The front of a battery pack shows two live, unfused metal plates up to 14.2 V apart. This part covers them before the pack is wrapped and handled. Positions are from the centre of the row of cells, at the height of their axes.

- Four cells, 18.4 mm across, with 0.5 mm edge chamfers, at 18.8 mm pitch.
- Two plates, each 31 × 12 mm, centred 18.8 mm to each side and 0.3 mm proud of the cell ends. The right plate rests on its cells' buttons, 1.2 mm in front of their shoulders.
- A tail 17 mm wide runs down from each plate. Potting 20.6 mm wide later covers it from 3.8 mm below the axes downwards.
- Sense wires 1.1 mm across pass back through the grooves between the cells, centred 6.9 mm above the axes.
- Two more such wires come from the front and are soldered to the plates, one at the middle of each top edge, centred 6 mm above the axes.
- No mechanical load; 50,000 a year.

A flat cover is enough, since both plates lie in one plane. It sticks to them alone; its rims stand free, 0.3 mm off the left cells and 1.5 mm off the shoulders of the right ones. I choose 0.3 mm adhesive fish paper, cut with a steel-rule die.

The outline follows the cells. Four 17.2 mm discs stay just inside the 17.4 mm flat of each cell end, so the paper does not curl over the chamfers.

Between the discs the paper narrows to 12.4 mm. That overlaps the 12 mm plates by 0.2 mm at top and bottom and leaves 0.15 mm under the sense wires. The small overlap means that the paper must be placed with care.

The two wires soldered to the plates reach down to 5.45 mm above the axes. A plain top edge, at 6.2 mm, would run into each by 0.75 mm. So the top edge has a notch 3 mm wide and 1.5 mm deep, 18.8 mm to each side of the centre, which leaves 0.75 mm under each wire and 0.95 mm at its sides. Each notch also bares the top 1.3 mm of its plate. A dab of neutral-cure silicone over each joint covers that copper before the pack is wrapped.

Between the discs the lower edge ends 6.2 mm below the axes, so the potting laps at least 2.4 mm over the paper and closes the path to the tails.

CAD program (CadQuery, mm):

```python
"""End insulator, drawn flat: y is up, and z = 0 is the face that sticks to the plates.
The dips between the cells let the passing sense wires through."""

import cadquery as cq

CELL_PITCH = 18.8
PAPER_T = 0.3
COVER_D = 17.2
COVER_WAIST = 12.4
NOTCH_W = 3.0  # round each wire soldered to a plate; silicone covers the bare copper
NOTCH_DEPTH = 1.5

discs = (
    cq.Workplane("XY")
    .rarray(CELL_PITCH, 1, 4, 1)
    .circle(COVER_D / 2)
    .extrude(PAPER_T)
)

cover = (
    cq.Workplane("XY")
    .rect(3 * CELL_PITCH, COVER_WAIST)
    .extrude(PAPER_T)
    .union(discs)
)

notches = (
    cq.Workplane("XY")
    .pushPoints([(-CELL_PITCH, COVER_WAIST / 2), (CELL_PITCH, COVER_WAIST / 2)])
    .rect(NOTCH_W, 2 * NOTCH_DEPTH)
    .extrude(PAPER_T)
)

result = cover.cut(notches)
```
